This is the painted outer skin of an indoor AGV's corner, with a signal lamp in it. Take the point where the side and end lines would meet as datum, and heights from the floor; the corner is rounded to 120 mm. Upper panels adjoin 334 mm along the side and 286 mm along the end. Their outline lies 4 mm in at height 273, 1 mm out at 348, 13 in at 372 to 385 and 44 in at 422, with a light groove from 371 to 383. Below 253, flat panels lie 46 mm in and reach up to 85 mm past those seams. Under the cover stands a corner skirt, its top 171.5 high and 13 mm in. The deck, 419 high, has M4 threads 52 mm in, at 225 and 305 along the side and 178 and 243 along the end. Wall threads, M4, sit 51 mm in and 240 high, 10 mm inside each seam. An LED strip in two rows, 345 and 374 high, needs a floor 24 mm in, behind a bonded lens. Tools must pay back on 120 covers a year.

At 120 a year an injection mould is too dear for a shell this large, so the cover is pressure-formed from ABS sheet, then routed, drilled in a jig and painted. One single-sided tool gives the visible face its shape. Its hollow has about 2.2 times the area of its mouth, so the sheet starts 6 to 7 mm thick to leave about 3 mm on average, as drawn.

Forming decides the details. The cover leaves the tool along the corner's diagonal, tilted up by 1° toward the outside to free the level faces, so the ceiling of the lamp recess rises outward by 3°. In the tool the recess is a rib that the sheet lies over, so the edges of its floor are rounded to 3 mm. A plug helps the sheet into the tool's hollow, which is some 170 mm deep.

One recess takes the whole lamp: its floor lies 24 mm in, and it runs on as the light groove to meet the side panel's. Small holes let the leads through.

The top turns inward as a flange that lies on the deck and takes four M4 screws. Two lugs at height 240 take countersunk screws, which the flat lower panels then hide. Two shallow terraces shape the face under the lamp.

The model, in CadQuery:

```python
"""Corner cover left. The origin is the vehicle's middle at floor level; the brief's datum lies at x = -403, y = -635.
The right-hand cover is drawn first, at x = 403, and then mirrored."""

import cadquery as cq
import math

HALF_X, HALF_Y, CORNER_R = 403, 635, 120
CORNER_X, CORNER_Y = HALF_X - CORNER_R, HALF_Y - CORNER_R
SEAM_X = 117
SEAM_Y = 301
SEAM = 1.6
WAIST = 172
PANEL_HIGH = 253
TOP = 422
PANEL_IN, LEG_IN, WALL_IN, FLANGE_IN, SHELL = 46, 48, 51, 66, 3
FLANK = [(10, WAIST), (-1, 348, 45), (13, 372, 6), (13, 385, 6), (28, 408, 80), (44, TOP)]  # inset, height, radius
UNDERSIDE = (4, 273)
REVEAL_TOP, REVEAL_RAKE, REVEAL_FLARE = 20, 0.85, 1.26
SCOOPS = [(5.5, [(196, 348, 18), (62, 186, 14), (-120, 186, 70), (-200, 300, 30), (-200, 360, 18), (196, 360, 18)]),
          (5, [(192, 348, 26), (110, 250, 18), (-58, 250, 18), (-130, 292, 18), (-178, 342, 18), (-178, 360, 18), (192, 360, 18)])]  # depth; along the corner, height, blend
SCOOP_HIGH = SCOOPS[0][1][-1][1]
GROOVE_LOW = 371
GROOVE_HIGH = 383
LAMP_LOW = 334
LAMP_TIP_X, LAMP_HEEL_X, LAMP_HEEL_Y, LAMP_TAIL_Y = 254, 306, 513, 454
LAMP_ROWS = (374, 345)
STRIP_IN = 24
LAMP_DRAFT = 3
RECESS_R = 3
RECESS_BACK_R = 6.4
TRIM_LAND, TRIM_R = 2, 7  # what the router leaves of a recess's floor behind the lower panel, and the corner under the lug
LUG_Z = 240
TOP_SCREW_IN = 52
LUG = 10
COVER_TOP_X = (160, 225)
COVER_TOP_Y = (330, 410)
WALL_X = HALF_X - WALL_IN
WALL_Y = HALF_Y - WALL_IN
M4_CLEAR, M4_SUNK = 4.5, 8.96
UP, EAST, WEST, SOUTH = (0, 0, 1), (1, 0, 0), (-1, 0, 0), (0, -1, 0)
DIAGONAL = cq.Vector(math.sqrt(0.5), -math.sqrt(0.5), 0)


def figure(points, plane="XY", origin=(0, 0, 0)):
    """A closed outline through (u, v) or (u, v, corner radius)."""
    corners = []
    for k, (u, v, *radius) in enumerate(points):
        if not radius or radius[0] <= 0:
            corners.append([(u, v)])
            continue
        r, here = radius[0], cq.Vector(u, v)
        back = (cq.Vector(*points[k - 1][:2]) - here).normalized()
        ahead = (cq.Vector(*points[(k + 1) % len(points)][:2]) - here).normalized()
        half = back.getAngle(ahead) / 2
        reach = r / math.tan(half)
        middle = here + (back + ahead).normalized() * (r / math.sin(half) - r)
        corners.append([(p.x, p.y) for p in (here + back * reach, middle, here + ahead * reach)])
    outline = cq.Workplane(plane, origin=origin).moveTo(*corners[0][-1])
    for enter, *bend in [*corners[1:], corners[0]]:
        outline = outline.lineTo(*enter)
        if bend:
            outline = outline.threePointArc(*bend)
    return outline.close()


def beside(points, by, closed=False):
    """The line through the points, moved to its right; corner radii follow."""
    moved, count = [], len(points)
    for k, point in enumerate(points):
        here = cq.Vector(*point[:2])
        ways = [(here - cq.Vector(*points[k - 1][:2])).normalized()] if k or closed else []
        ways += [(cq.Vector(*points[(k + 1) % count][:2]) - here).normalized()] if k < count - 1 or closed else []
        a, b = (cq.Vector(w.y, -w.x) for w in (ways[0], ways[-1]))
        spot = here + (a + b) * (by / (1 + a.dot(b)))
        radius = max(point[2] + math.copysign(1, ways[0].cross(ways[-1]).z) * by, 0.5) if len(point) > 2 else 0
        moved.append((spot.x, spot.y, radius))
    return moved


def round_corner(section, from_x, from_y):
    """A section in (inset, height), carried from the side round the corner to the end."""
    on_side = [(HALF_X - p[0], *p[1:]) for p in section]
    on_end = [(p[0] - HALF_Y, *p[1:]) for p in section]
    bend = figure(on_side, "XZ", (0, -CORNER_Y, 0)).revolve(90, (CORNER_X, 0), (CORNER_X, -1))
    side = figure(on_side, "XZ", (0, -CORNER_Y, 0)).extrude(from_y - CORNER_Y)
    end = figure(on_end, "YZ", (CORNER_X, 0, 0)).extrude(from_x - CORNER_X)
    return bend.union(side).union(end)


def on_corner(along, inset, z):
    """The point at a distance along the outline from the corner's middle: toward the side if positive."""
    bend = CORNER_R * math.pi / 4
    angle = max(-bend, min(bend, along)) / CORNER_R - math.pi / 4
    x, y = (CORNER_R - inset) * math.cos(angle), (CORNER_R - inset) * math.sin(angle)
    return cq.Vector(CORNER_X + x + min(along + bend, 0), -CORNER_Y + y + max(along - bend, 0), z)


def inset_of(point):
    return CORNER_R - math.hypot(max(point.x - CORNER_X, 0), max(-point.y - CORNER_Y, 0))


def flank_inset(z):
    if z <= WAIST:
        return FLANK[0][0]
    section = cq.Face.makeFromWires(figure([*FLANK, (CORNER_R, TOP), (CORNER_R, WAIST)]).val())
    level = cq.Edge.makeLine(cq.Vector(-9, z, 0), cq.Vector(CORNER_R - 1, z, 0))
    return min(v.X for v in level.intersect(section).Vertices())


def scoop_depth(along, z):
    """The two shallow terraces under the lamp."""
    total = 0
    for depth, outline in SCOOPS:
        inside = min(((b[1] - a[1]) * (along - a[0]) - (b[0] - a[0]) * (z - a[1])) / math.dist(a[:2], b[:2]) / a[2]
                     for a, b in zip(outline, [*outline[1:], outline[0]]))
        share = max(0, min(1, inside))
        total += depth * share * share * (3 - 2 * share)
    return total


def cover_body(wall):
    """The cover's outer body, or with a wall the room inside it."""
    flank = beside([(FLANK[0][0], WAIST - wall), *FLANK[1:-1], (*FLANK[-1], 4), (FLANGE_IN + 30 + wall, TOP)], wall)
    return round_corner([*flank, (FLANGE_IN + 30 + wall, WAIST - wall)], SEAM_X + SEAM / 2 - wall, SEAM_Y + SEAM / 2 - wall)


def scoop(wall):
    """What the terraces take out of that body: their floor, or the back of a wall on it, drawn outward along the diagonal."""
    rows, stations, first, last, low, high = 30, 48, -210, 210, WAIST - 6, GROOVE_LOW - 2
    levels = [low + (high - low) * k / rows for k in range(rows + 1)]
    alongs = [first + (last - first) * k / stations for k in range(stations + 1)]
    points = []
    for z in levels:
        inset = flank_inset(z) - 1 - max(z - SCOOP_HIGH, 0) / 2
        points.append([on_corner(s, inset + scoop_depth(s, z), z) for s in alongs])
    floor = cq.Face.makeSplineApprox(points, tol=0.2, minDeg=3, maxDeg=3)
    if wall:
        u0, u1, v0, v1 = floor._uvBounds()
        normal, _ = floor.normalAt((u0 + u1) / 2, (v0 + v1) / 2)
        behind = math.copysign(wall, -normal.dot(DIAGONAL))
        shares = [k / (2 * stations) for k in range(2 * stations + 1)]
        points = []
        for u in shares[::2]:
            row = []
            for v in shares:
                normal, spot = floor.normalAt(u0 + u * (u1 - u0), v0 + v * (v1 - v0))
                row.append(spot + normal * behind)
            points.append(row)
        floor = cq.Face.makeSplineApprox(points, tol=0.1, minDeg=3, maxDeg=3)
    return cq.Solid.extrudeLinear(floor, DIAGONAL * 40)


def reveal_edge(inset, z):
    """How far past the upper panel's seam the recess of a lower panel reaches."""
    return REVEAL_TOP + REVEAL_RAKE * (PANEL_HIGH - z) + REVEAL_FLARE * (PANEL_IN - inset)


def reveal_roof(inset):
    return PANEL_HIGH + (PANEL_IN - inset) * (UNDERSIDE[1] - PANEL_HIGH) / (PANEL_IN - UNDERSIDE[0])


def at_faces(past_seam, inset, z):
    """The same point on the side and on the end of a corner piece."""
    return cq.Vector(HALF_X - inset, -SEAM_Y - past_seam, z), cq.Vector(SEAM_X + past_seam, inset - HALF_Y, z)


def reveals(wall):
    """The flared recesses of side and end in a cover."""
    low = WAIST - 10
    tools = []
    for face in (0, 1):
        rims = []
        for inset in (-5, LEG_IN + wall):
            roof, grow = reveal_roof(inset) + 1.1 * wall, 1.8 * wall
            rim = [(-80, low), (reveal_edge(inset, low) + grow, low), (reveal_edge(inset, roof) + grow, roof, 14 + wall), (-80, roof)]
            plane = cq.Plane(origin=at_faces(0, inset, 0)[face], xDir=(SOUTH, EAST)[face], normal=(WEST, SOUTH)[face])
            rims.append(figure(rim, plane).val())
        tools.append(cq.Solid.makeLoft(rims, True))
    return tools


def lamp_band(outer, inner, grow):
    """The lamp's pointed outline between two insets; it runs on as the light groove."""
    low, high, over = LAMP_LOW - grow, GROOVE_HIGH + grow, GROOVE_HIGH + 1
    from_side = [(-LAMP_HEEL_Y, LAMP_LOW, 20), (-HALF_Y - 20, LAMP_LOW), (-HALF_Y - 20, over),
                 (20 - SEAM_Y, over), (20 - SEAM_Y, GROOVE_LOW), (-LAMP_TAIL_Y, GROOVE_LOW, 12)]
    from_end = [(HALF_X + 20, LAMP_LOW), (LAMP_HEEL_X, LAMP_LOW, 20), (LAMP_TIP_X - 13, over, 6), (HALF_X + 20, over)]
    section = [(outer, low - 5), (inner, low - 5), (inner, high),
               (outer, high + (inner - outer) * math.tan(math.radians(LAMP_DRAFT)))]
    return (
        round_corner(section, LAMP_TIP_X - 40, SEAM_Y - 15)
        .intersect(figure(beside(from_side, -grow, closed=True), "YZ").extrude(HALF_X + 30))
        .intersect(figure(beside(from_end, -grow, closed=True), "XZ").extrude(HALF_Y + 30))
    )


LAMP_LEAD = on_corner(0, STRIP_IN, LAMP_ROWS[1])
TAIL_LEAD = (on_corner(133, STRIP_IN, LAMP_ROWS[0]), on_corner(170, STRIP_IN, (GROOVE_LOW + GROOVE_HIGH) / 2))
COVER_LUGS = at_faces(LUG, LEG_IN, LUG_Z)
REVEAL_TRIM = [(-LUG, LUG_Z - LUG, 0), (reveal_edge(LEG_IN, LUG_Z - LUG) - TRIM_LAND, LUG_Z - LUG, TRIM_R),
               (reveal_edge(LEG_IN, WAIST) + REVEAL_RAKE * LUG - TRIM_LAND, WAIST - LUG, 0), (-LUG, WAIST - LUG, 0)]  # past the seam, height, radius
COVER_SCREWS = [*[(x, TOP_SCREW_IN - HALF_Y) for x in COVER_TOP_X], *[(HALF_X - TOP_SCREW_IN, -y) for y in COVER_TOP_Y]]


def floor_rounded(tool, floor, radius):
    """A recess with the edges of its floor, at this inset, rounded."""

    def rims_floor(edge):
        middle = edge.positionAt(0.5)
        # the upright lines where the floor passes into the bend stay as they are
        in_bend_line = abs(middle.x - CORNER_X) < 0.01 or abs(middle.y + CORNER_Y) < 0.01
        return abs(inset_of(middle) - floor) < 0.01 and not in_bend_line

    return tool.edges().filter(rims_floor).fillet(radius)


def cover_shell():
    """Pressure-formed sheet, trimmed. It leaves its hollow tool along the diagonal, tilted up by 1 degree toward the outside."""
    room = cover_body(SHELL).cut(scoop(SHELL))
    for tool in reveals(SHELL):
        room = room.cut(tool)
    room = room.cut(floor_rounded(lamp_band(-5, STRIP_IN + SHELL, SHELL + 0.2), STRIP_IN + SHELL, RECESS_BACK_R))

    cover = cover_body(0).cut(scoop(0))
    for tool in reveals(0):
        cover = cover.cut(tool)
    cover = cover.cut(floor_rounded(lamp_band(-6, STRIP_IN, 0), STRIP_IN, RECESS_R))

    opening = (
        cq.Workplane("XY")
        .box(HALF_X - FLANGE_IN, HALF_Y - FLANGE_IN, TOP - WAIST + 2, centered=False)
        .edges("|Z")
        .fillet(CORNER_R - FLANGE_IN)
        .translate((0, FLANGE_IN - HALF_Y, WAIST - 1))
    )
    side_trim = figure([(-SEAM_Y - u, z, r) for u, z, r in REVEAL_TRIM], "YZ", (WALL_X - 1, 0, 0)).extrude(WALL_IN + 1)
    end_trim = figure([(SEAM_X + u, z, r) for u, z, r in REVEAL_TRIM], "XZ", (0, 1 - WALL_Y, 0)).extrude(WALL_IN + 1)
    return cover.cut(room).cut(opening).cut(side_trim).cut(end_trim)


def make_corner_cover_right():
    cover = cover_shell()
    for spot, plane in zip(COVER_LUGS, ("YZ", "XZ")):
        cover = (
            cover.copyWorkplane(cq.Workplane(plane, origin=spot.toTuple()))
            .pushPoints([(0, 0)])
            .cskHole(M4_CLEAR, M4_SUNK, 90, SHELL)
        )
    lead = cq.Plane(origin=LAMP_LEAD + DIAGONAL, xDir=UP, normal=DIAGONAL)
    return (
        cover.copyWorkplane(cq.Workplane("XY", origin=(0, 0, TOP)))
        .pushPoints(COVER_SCREWS)
        .hole(M4_CLEAR, SHELL)
        .copyWorkplane(cq.Workplane("YZ", origin=(HALF_X - STRIP_IN, 0, 0)))
        .pushPoints([(p.y, p.z) for p in TAIL_LEAD])
        .hole(5, SHELL)
        .copyWorkplane(cq.Workplane(lead))
        .pushPoints([(0, 0)])
        .hole(7, SHELL + 2)
    )


piece = make_corner_cover_right()

result = piece.mirror("YZ")
```
